An oil damper slows the blades of an outdoor switch, and its chromed rod, 9.96 mm across, runs out through both ends of the body; this part closes one end, guides the rod over its 37.6 mm stroke and keeps the silicone oil in. The body is 35 mm square with a 25 mm bore, and each end has an M27 × 1.5 thread 12 mm deep and a copper sealing ring 32 mm across and 2 mm thick on its face. A 10 × 18 × 5 mm rod seal, backed by a flat washer 20 mm across and 2 mm thick, has to be housed on the oil side, and the rod's eye comes within 25 mm of the body's end. The drive's 95 N·m at 55 mm puts 1.7 kN on 412 mm² of piston, about 4 MPa before any shock, from −25 to +40 °C; make 2,000 a year.

Brass makes this cap a bearing as well as a lid: the chromed rod runs directly in it, so no separate bush is needed. The guide lies outside the seal and gets only the film of oil that the rod carries past the lips, so its bore is greased at assembly. C360 also turns quickly, and every surface but the spanner flats is round.

The 10 mm bore guides the rod over 18.5 mm, nearly two diameters, and there is one such guide at each end of the damper. Below it a pocket 18 mm across and 5.5 mm deep gives the 5 mm seal a little room, with its lips towards the pressure. A 20 mm recess at the very end takes the washer that keeps the seal in. The washer is bonded there, since nothing else stops it from sliding out along the rod.

The M27 thread is 12 mm long, of which 10 mm engages once the copper ring lies between. The head is 35 mm across, as wide as the body, and covers the whole ring. It is 14 mm high, so 9 mm remains to the rod's eye at full stroke. Its outer half has two flats 32 mm apart for a spanner.

The model, in CadQuery:

```python
"""Damper cap."""

import cadquery as cq

DAMPER_W = 35
DAMPER_ROD_D = 10
DAMPER_THREAD = 27
DAMPER_TAP = 12
DAMPER_CAP_H, DAMPER_CAP_FLATS, U_CUP_D, U_CUP_L, CUP_WASHER_D, CUP_WASHER_T = 14, 32, 18, 5.5, 20, 2


def turned(*profile):
    """A round piece from its (radius, z) outline."""
    return cq.Workplane("XZ").polyline(profile).close().revolve(360, (0, 0, 0), (0, 1, 0))


def flats(wide, high, start, end):
    """What a mill takes off the cap's head to leave flats between start and end."""
    return cq.Workplane("XY").workplane(offset=start).rect(80, 80).rect(wide, high).extrude(end - start)


r, floor = DAMPER_THREAD / 2, CUP_WASHER_T - DAMPER_TAP
cap = turned((CUP_WASHER_D / 2, -DAMPER_TAP), (r - 1, -DAMPER_TAP), (r, 1 - DAMPER_TAP), (r, 0), (DAMPER_W / 2, 0), (DAMPER_W / 2, DAMPER_CAP_H), (DAMPER_ROD_D / 2, DAMPER_CAP_H),
             (DAMPER_ROD_D / 2, floor + U_CUP_L), (U_CUP_D / 2, floor + U_CUP_L), (U_CUP_D / 2, floor), (CUP_WASHER_D / 2, floor))
cap = cap.cut(flats(DAMPER_CAP_FLATS, 60, DAMPER_CAP_H / 2, DAMPER_CAP_H))

result = cap
```
